A three-wheeled sweeper robot has one long chassis member on each side. Positions are from the rear axle's centre and the ground.

- Inner face 348 mm from the robot's centreline; top face 413.5 mm high.
- It reaches from at least 884 mm ahead of the axle to the rear panel, 287.5 mm behind it. The tyres below rise to 300 mm.
- The upper frame's feet, 38.1 mm wide, stand on top. M8 screws with 13 mm heads enter them from below at 832 and 800 mm ahead, and at 203 and 235 mm behind. Rails and feet get these holes after welding, all from one template.
- An actuator's boss sits on the outer face, 504.5 mm ahead and 381.75 mm high, with a spigot 16 mm across. It pulls with 1500 N.
- A screw with a 16 mm head must pass through sideways, 128 mm behind and 371 mm high.
- Load: half of 482 kg at the middle of a 944 mm wheelbase, doubled for bumps.
- Outdoors; 300 a year, for left and right.

Bending decides the section. The doubled load gives 4730 × 0.944 / 4 = 1116 N m. Rectangular tube, 63.5 high, 38.1 wide and 3 mm thick, has a modulus of about 9120 mm³ with its rounded corners, so it sees 122 MPa, about half the yield of S235. Its width matches the feet.

Tube needs only a saw and a drill. The length is 1182.5 mm, ending at the rear panel.

The M8 screws must pull on the upper wall alone, or they would crush the tube. That wall has 9 mm holes, and the lower wall has 15 mm holes that let the heads through.

The boss's hole, 16.5 mm, and the 20 mm passage for the other screw go through both side walls. The same piece then serves left and right. Both lie near mid-height, where they cost little bending strength.

CAD program (OpenSCAD, mm):

```openscad
// Rail. z runs to the rear from its front end, 895 mm ahead of the axle, and y points up; the origin is in the middle of the section, 381.75 mm above the ground.

$fn = 96;

T14 = 1.9;
T11 = 3.04;
RAIL_W = 38.1;
RAIL_H = 63.5;
TUBE = 31.75;
RAIL_SECTION = [RAIL_W, RAIL_H, 3];
CLEAR_8 = 9;  // M8 clearance hole
CAP_HEAD_8 = 13;  // ISO 4762: M8 head
RIVET_HEAD = 0.6;
SPIGOT_D = 16;
REAR_X = 293;
SEAM_X = -885;
RAIL_LOW = 350;
RAIL_FRONT = -895;
FOOT_BOLTS = [36, 68];
BRUSH_PIVOT = [-700, 277];
CRANK_AT = [42, 150];
SHORT_ACTUATOR = 160;
HOPPER_PIN = [128, 371];

// Rotations that lay a hole along an axis
X = [0, 90, 0];
Y = [90, 0, 0];

RAIL_Z = RAIL_LOW + RAIL_H / 2;
TAIL_X = REAR_X - T14 - RIVET_HEAD - T11;
POST_XS = [SEAM_X + T11 / 2 + TUBE / 2, TAIL_X - RIVET_HEAD - TUBE / 2];
FOOT_BOLT_XS = [for (d = FOOT_BOLTS) each [POST_XS[0] + d, POST_XS[1] - d]];
CRANK_PIN = BRUSH_PIVOT + CRANK_AT;
CRANK_SLOT = 180 - asin((CRANK_PIN[1] - RAIL_Z) / SHORT_ACTUATOR);  // in line with the actuator
BRUSH_ANCHOR = CRANK_PIN - SHORT_ACTUATOR * [cos(CRANK_SLOT), sin(CRANK_SLOT)];

module oblong(w, h, r) {
    offset(r = r)
        square([w - 2 * r, h - 2 * r], center = true);
}

// Holes through what lies within reach of each point, either way.
module holes(d, points, along, reach = 40) {
    for (p = points)
        translate(p)
            rotate(along)
                cylinder(d = d, h = 2 * reach, center = true);
}

// Stock tube from z = 0 up.
module box_tube(section, length) {
    w = section[0];
    h = section[1];
    wall = section[2];
    linear_extrude(height = length)
        difference() {
            oblong(w, h, 1.5 * wall);
            oblong(w - 2 * wall, h - 2 * wall, wall / 2);
        }
}

module rail() {
    difference() {
        box_tube(RAIL_SECTION, TAIL_X - RAIL_FRONT);
        holes(CLEAR_8, [for (x = FOOT_BOLT_XS) [0, RAIL_H / 2, x - RAIL_FRONT]], Y, 5);
        holes(CAP_HEAD_8 + 2, [for (x = FOOT_BOLT_XS) [0, -RAIL_H / 2, x - RAIL_FRONT]], Y, 5);  // the screws' heads pass the lower wall
        holes(SPIGOT_D + 0.5, [[0, 0, BRUSH_ANCHOR[0] - RAIL_FRONT]], X);  // the brush actuator's boss goes into either side
        holes(20, [[0, HOPPER_PIN[1] - RAIL_Z, HOPPER_PIN[0] - RAIL_FRONT]], X);  // lets the hopper actuator's screw in
    }
}

rail();
```
